A 4 mm rubber curtain wraps the front right corner of a scrubbing head and keeps its water in. Cleaners change it by hand. This part clamps the curtain to the carrier behind it.

Datum: where the planes of the curtain's outer flank and front faces cross, at peg height; a inboard, b rearward.

- The curtain's outer face runs along the flank to (0, 57), across to (62, 0), then along the front to a 144. Its bends have a 19 mm radius.
- Pegs, 6 mm, stand out through the rubber at (0, 146) and, square to the oblique face, at (25, 34).
- An M8 star knob clamps at (119, 0).
- A toggle latch on the flank, 2 mm higher, pulls rearward with a 12 mm wide claw whose pulling edge is at b 177 when shut.
- The rubber's top edge is 16 mm above the pegs.
- Wet, alkaline.
- 300 a year.

The latch can only pull, so this part works as a band: held in front by the knob, drawn tight round the corner by the claw. Stainless 304, 2 mm thick and 28 mm high, is flexible enough to settle on the rubber and doesn't rust.

It is laser-cut flat and folded twice with a 19 mm inner radius, the same as the curtain's outer face, so it presses evenly through the bends.

The claw hooks into a window of 7 × 13 mm. Above and below it 30 mm² of steel remain; a pull of 200 N gives 7 MPa. 10 mm of metal stand behind the window.

The window's rear edge is at b 176, 1 mm ahead of the shut claw. At b 177.1 it would lie 0.1 mm behind the claw, which would then draw nothing tight. From b 176 the latch pulls the band back by 1 mm, within the 1.5 mm of play at the flank peg.

For this the claw must travel. The present latch's claw turns on a fixed pivot 49 mm behind it, so it swings in almost square to the band and doesn't pull; here it would land on the metal behind the window. The latch's designer is therefore asked for one whose claw hangs on a link: open, it reaches at least 2 mm further forward, to b 175, and so drops into the window; shut, it stands at b 177.

The flank peg has a 9 mm hole. The oblique one has a slot of 24 × 12 mm, which lets the band slide along the corner as it tightens. Knob, pegs and latch release it without tools. Square corners and raw laser-cut edges can cut a wet hand, so its four corners are rounded to 5 mm, and all edges are deburred before folding.

The part in CadQuery (millimetres):

```python
"""Right curtain strap, drawn as the left one and then mirrored.

In the result the brief's datum lies at (-504, 686, 76); a runs along +x, b along +y, and z points up.
"""

import math
import cadquery as cq

CLEAR = {3: 3.4, 4: 4.5, 5: 5.5, 6: 6.6, 8: 9, 10: 11}  # holes that let a screw pass

PANEL_T = 3
WIPER_X = 500
BLADE_T = 4
STRAP_T = 2
WIPER_LINE = [(WIPER_X, 1118), (WIPER_X, 745), (440, 690), (340, 690)]
SLANT = (WIPER_LINE[1][0] - WIPER_LINE[2][0], WIPER_LINE[1][1] - WIPER_LINE[2][1])
CLAW = -42
WIPER_BEND, WIPER_LOW = 12, 62
CURTAIN_LINE = [(WIPER_X, 872), *WIPER_LINE[1:-1], (WIPER_LINE[-1][0] + 20, WIPER_LINE[-1][1])]


def shifted(by):
    """The curtain line, moved outwards by a distance."""
    (x0, y0), (x1, y1), (x2, y2), (x3, y3) = CURTAIN_LINE
    dx, dy = SLANT
    length = math.hypot(dx, dy)
    return [
        (x0 + by, y0),
        (x1 + by, y1 - by * (length - dy) / dx),
        (x2 + by * (length - dx) / dy, y2 - by),
        (x3, y3 - by),
    ]


def make_left_curtain_strap():
    near, far = shifted(BLADE_T), shifted(BLADE_T + STRAP_T)
    strap = (
        cq.Workplane("XY", origin=(0, 0, WIPER_LOW))
        .polyline(near + far[::-1])
        .close()
        .extrude(90 - WIPER_LOW)
    )
    bend = WIPER_BEND + PANEL_T + BLADE_T
    for line, radius in ((near, bend), (far, bend + STRAP_T)):
        for x, y in line[1:-1]:
            corner = cq.selectors.NearestToPointSelector((x, y, (WIPER_LOW + 90) / 2))
            strap = strap.edges(corner).fillet(radius)

    # the four corners, for wet hands; all edges are deburred before folding
    strap = strap.faces(">Y").edges("|X").fillet(5)
    strap = strap.faces("<X").edges("|Y").fillet(5)

    peg_hole = cq.Workplane("YZ", origin=(WIPER_X, 832, 76)).circle(CLEAR[8] / 2).extrude(8)
    knob_hole = cq.Workplane("XZ", origin=(385, WIPER_LINE[-1][1], 76)).circle(CLEAR[8] / 2).extrude(8)

    dx, dy = SLANT
    slot_plane = cq.Plane(
        origin=(WIPER_X - 0.4 * dx, WIPER_LINE[1][1] - 0.4 * dy, 76),
        xDir=(dx, dy, 0),
        normal=(dy, -dx, 0),
    )
    peg_slot = cq.Workplane(slot_plane).slot2D(24, 12).extrude(8)

    # window for the latch's claw; it ends 1 ahead of the shut claw, which so draws the strap tight
    window = (
        cq.Workplane("YZ", origin=(WIPER_X, 905 + CLAW - 4.5, 78))
        .rect(7, 13)
        .extrude(8)
        .edges("|X")
        .fillet(0.5)
    )
    return strap.cut(peg_hole).cut(knob_hole).cut(peg_slot).cut(window)


result = make_left_curtain_strap().mirror("YZ")
```
